A robot's ankle rolls on two supports above the foot. This part carries the front one.

- Datum: the roll axis where it meets the front face of the bearing hub (x = 0, forward positive). The foot's flat top is 32.5 mm below the axis.
- The hub is 28 mm across, with four M2.5 threads on a 22 mm circle. A pilot of 8 mm, entered from the front, must centre it closely.
- The foot offers two M3 threads at x = 13 mm, 10 mm either side of the axis. Its top is flat for 42 mm ahead of the hub.
- The bearing's middle is 5.5 mm behind the hub face. There the part takes 190 N down when the robot stands on its toe, and 80 N up when it stands on its heel.
- The foot lands on carpet at every step, indoors.
- Four are needed a year.

An angle bracket does this: one upright wall against the hub and one foot flange, laser-cut from 2 mm 5052-H32 and folded once. That alloy takes an inside radius of 2 mm, so the flat of the foot starts only 4 mm ahead of the hub face and the lever stays short.

Pressed down, the load acts about 9.5 mm from there: 190 N × 9.5 mm = 1.8 N m. Across 36 mm of width that is 75 MPa, against a yield of 190. Pulled up, the foot bends at its screws: 80 N × 18.5 mm over 19.2 mm³ is 77 MPa.

The upright narrows to a 16 mm radius round the axis. Its eye is reamed to 8 mm after folding, because the pilot sets the ankle's line there. The foot ends at 21 mm, 8 mm past the screw centres.

The part in CadQuery (millimetres):

```python
"""Ankle ear. x = 0 is the hub's front face, but z = 0 is the foot's flat top, so the roll axis lies at z = 32.5."""

import math
import cadquery as cq

THICK = 2.0
CLEAR = {2: 2.2, 2.5: 2.7, 3: 3.6}  # clearance holes by screw size; M3 is coarse, as those screws cross several folds
CIRCLE, SCREW = 22, 2.5  # EX-106+
HORN_EYE = 8  # the hole in the middle of a bolt circle; where a spigot enters it, it is reamed H7
DEPTH = 32.5
EAR_WIDTH, EAR_FOOT, EAR_R, EAR_SCREWS = 36, 21, 16, [(13, -10), (13, 10)]

half, bend = EAR_WIDTH / 2, 2 * THICK

foot = (
    cq.Workplane("XY", origin=(bend, 0, 0))
    .box(EAR_FOOT - bend, EAR_WIDTH, THICK, centered=(False, True, False))
    .edges("|Z and >X")
    .fillet(3)
    .faces(">Z")
    .workplane(origin=(0, 0, 0))
    .pushPoints(EAR_SCREWS)
    .hole(CLEAR[3])
)

# The bend between foot and ear, with an inner radius of THICK
diagonal = math.sqrt(0.5)
outer, inner = bend - bend * diagonal, bend - THICK * diagonal
fold = (
    cq.Workplane("XZ")
    .moveTo(bend, 0)
    .threePointArc((outer, outer), (0, bend))
    .lineTo(THICK, bend)
    .threePointArc((inner, inner), (bend, THICK))
    .close()
    .extrude(half, both=True)
)

# The ear's sides run from the bend's ends tangentially into the round top
drop = DEPTH - bend
angle = math.acos(EAR_R / math.hypot(half, drop)) - math.atan2(drop, half)
touch_y, touch_z = EAR_R * math.cos(angle), DEPTH + EAR_R * math.sin(angle)

# The bearing hub has the same circle but only four threads, so every other hole stays empty.
ear = (
    cq.Workplane("YZ")
    .moveTo(-half, bend)
    .lineTo(half, bend)
    .lineTo(touch_y, touch_z)
    .threePointArc((0, DEPTH + EAR_R), (-touch_y, touch_z))
    .close()
    .extrude(THICK)
    .faces(">X")
    .workplane(origin=(0, 0, DEPTH))
    .polarArray(CIRCLE / 2, 0, 360, 8)
    .hole(CLEAR[SCREW])
    .pushPoints([(0, 0)])
    .hole(HORN_EYE)
)

result = foot.union(fold).union(ear)
```
